An emergency stop button sits recessed in each side of a mobile robot's cover. This part holds the button behind the cover.

Datum: the cover's inner face at the button's axis; depths run inward.

- Cover: ABS, 2.5 mm thick, leaning 1° inward towards the top, with an opening 33 mm square
- Button: for a 22.3 mm hole with a 3.2 mm notch at the top (24.1 from the notch's end to the hole's far side). Pressed, its 29 mm head ends 21 mm outside its mounting face, and must stand 5 mm proud of the cover to be gripped
- Behind it on the chassis stands a steel fork, its face 17.8 deep: 54 wide, slot 36 wide, top 16.5 above the axis. The button's nut drops into the slot as the cover is lowered
- A kick of 500 N on the button must end in the fork, not in the cover
- 600 a year

The button's depth follows from its head: 21 − 5 − 2.5 puts the mounting face 13.5 mm behind the cover's inner face. The pocket is a 33 mm square well of that depth with 2 mm walls and floor. Its floor has the notched hole, which stops the button turning.

A flange, 41 × 43 mm and cut to the cover's 1° lean, is glued behind the opening.

The back stands 2.3 mm from the fork, so the cover goes on freely and a hard blow closes the gap. The fork's slot is 36 wide, and a 37 mm box would barely touch its prongs. So the back is widened to 50 mm, which lands 7 mm on each prong.

Lowering the cover could catch the pocket on the fork's top. A ramp below the back, 8 mm long and rising 4, leads it past.

Well, flange, pad and ramp face different ways. At 600 a year, printing them in PA12 powder avoids a mould with slides.

The part in CadQuery (millimetres):

```python
"""Stop pocket. Glued behind the cover's square opening, and backed by the stop bracket; z points outward from the button's panel."""

import math
import cadquery as cq

HALF_W = 259
HEM = 41
COVER_WALL = 2.5  # after forming
COVER_DRAFT = 1
STOP_Z = 96
STOP_POCKET = 33
STOP_PANEL = 242
STOP_HOLE, STOP_NOTCH, STOP_WALL = 22.3, (3.2, 24.1), 2  # IEC 60947-5-1 mounting hole and its notch
STOP_PAD_W, STOP_RAMP = 50, (8, 4)  # the pocket's back, and the ramp that leads it past its bracket


def tan(degrees):
    return math.tan(math.radians(degrees))


def lean(z):
    """How far the covers' wall has leaned in at that height."""
    return (z - HEM) * tan(COVER_DRAFT)


def rounded_block(width, height, radius, z, amount, y=0):
    return (
        cq.Workplane("XY", origin=(0, y, z))
        .rect(width, height)
        .extrude(amount)
        .edges("|Z")
        .fillet(radius)
    )


wall, depth = STOP_WALL, HALF_W - lean(STOP_Z) - COVER_WALL - STOP_PANEL

pocket = rounded_block(STOP_POCKET + 2 * wall, STOP_POCKET + 2 * wall, 3, -wall, depth + wall + 1)

flange = rounded_block(STOP_POCKET + 8, STOP_POCKET + 10, 3, depth - wall - 0.5, wall + 1.5, y=-2)

# pad and ramp
half, (run, rise) = STOP_POCKET / 2 + wall, STOP_RAMP
pad = (
    cq.Workplane("YZ")
    .polyline([(half, -wall), (half, rise), (-half - run, rise), (-half - run, rise - wall), (-half, -wall)])
    .close()
    .extrude(STOP_PAD_W / 2, both=True)
)

# everything beyond the cover's leaning wall
reach = 50
beyond = (
    cq.Workplane("YZ")
    .polyline([
        (-reach, depth + reach * tan(COVER_DRAFT)),
        (reach, depth - reach * tan(COVER_DRAFT)),
        (reach, depth + 10),
        (-reach, depth + 10),
    ])
    .close()
    .extrude(reach, both=True)
)

opening = rounded_block(STOP_POCKET, STOP_POCKET, 2, 0, depth + 1)
hole = cq.Workplane("XY").circle(STOP_HOLE / 2).extrude(-wall)
notch_end = STOP_NOTCH[1] - STOP_HOLE / 2
notch = cq.Workplane("XY").center(0, notch_end / 2).rect(STOP_NOTCH[0], notch_end).extrude(-wall)

result = pocket.union(flange).union(pad).cut(beyond).cut(opening).cut(hole).cut(notch)
```
